So that a toy drone can be seen from below at dusk, each of its four hollow arms has a light inside, and this part lets it out.

- Datum: middle of the window, x along the arm, z 0 at the arm's seam.
- The arm's floor has a slot with round ends, 12 x 3.6 mm. Around it is a flat seat at z -4.6. The arm's outside is at about z -6.3.
- Inside, the arm is 6.8 mm wide at the seat, but a pair of ribs 4 mm inward of the middle and another 6 mm outward leave only 5.5 mm between them. A post that carries the light board begins 7.6 mm inward of the middle.
- A light board lies above with its underside at z 0 and two white LEDs facing down. It is screwed to the arm after this part is in.
- No glue and no screw of its own. It must not fall out or be pushed in by a finger.
- It meets grass, dust and hard landings.
- 200,000 a year.

The light board is fixed above the window, so it can hold the lens down and no other fastening is needed. The lens drops in from inside. A flange, 14.4 x 5.2 mm and 1 mm thick, rests on the seat and can't pass the slot. Two posts rise from its ends to 0.05 mm below the board, so a finger can't push it in.

The window part is 11.8 x 3.4 mm, with 0.1 mm of play all round. It reaches z -6.5, a little proud of the arm, and its edge is rounded by 0.8 mm so that it doesn't catch.

From above it is hollowed by a slot 9.8 x 1.4 mm. That leaves 1.1 mm of plastic in the window, near the flange's thickness, so it cools evenly and stays clear.

I mould it in PC, which is transparent and survives knocks that would crack acrylic. The gate sits on the flange, where its mark is hidden.

The part in CadQuery (millimetres):

```python
"""Light lens."""

from math import radians, tan
import cadquery as cq

WALL = 1.0
DRAFT = 0.7
LENS_L = 12
LENS_W = 3.6
LENS_SEAT = -4.6
LENS_LOW = -6.5


def rib(x, y, root, tip, draft=DRAFT):
    """A rib, or a pocket, that spans x and y at its tip, with draft toward the root."""
    more = 2 * abs(tip - root) * tan(radians(draft))
    length, width = abs(x[1] - x[0]), abs(y[1] - y[0])
    return (
        cq.Workplane("XY", origin=(sum(x) / 2, sum(y) / 2, root))
        .rect(length + more, width + more)
        .workplane(offset=tip - root)
        .rect(length, width)
        .loft(ruled=True)
    )


def make_light_lens():
    lens = (
        cq.Workplane("XY", origin=(0, 0, LENS_SEAT))
        .slot2D(LENS_L - 0.2, LENS_W - 0.2)
        .extrude(LENS_LOW - LENS_SEAT)
        .faces("<Z")
        .edges()
        .fillet(0.8)
    )
    flange = (
        cq.Workplane("XY", origin=(0, 0, LENS_SEAT))
        .rect(LENS_L + 2.4, LENS_W + 1.6)
        .extrude(WALL)
        .edges("|Z")
        .fillet(1)
    )
    pocket = (
        cq.Workplane("XY", origin=(0, 0, LENS_SEAT + WALL))
        .slot2D(LENS_L - 2.2, LENS_W - 2.2)
        .extrude(LENS_LOW - LENS_SEAT + 0.1)
    )
    part = lens.union(flange).cut(pocket)
    for side in (-1, 1):
        part = part.union(rib((side * LENS_L / 2, side * (LENS_L / 2 + WALL)), (-1.4, 1.4), LENS_SEAT + WALL, -0.05))
    return part


result = make_light_lens()
```
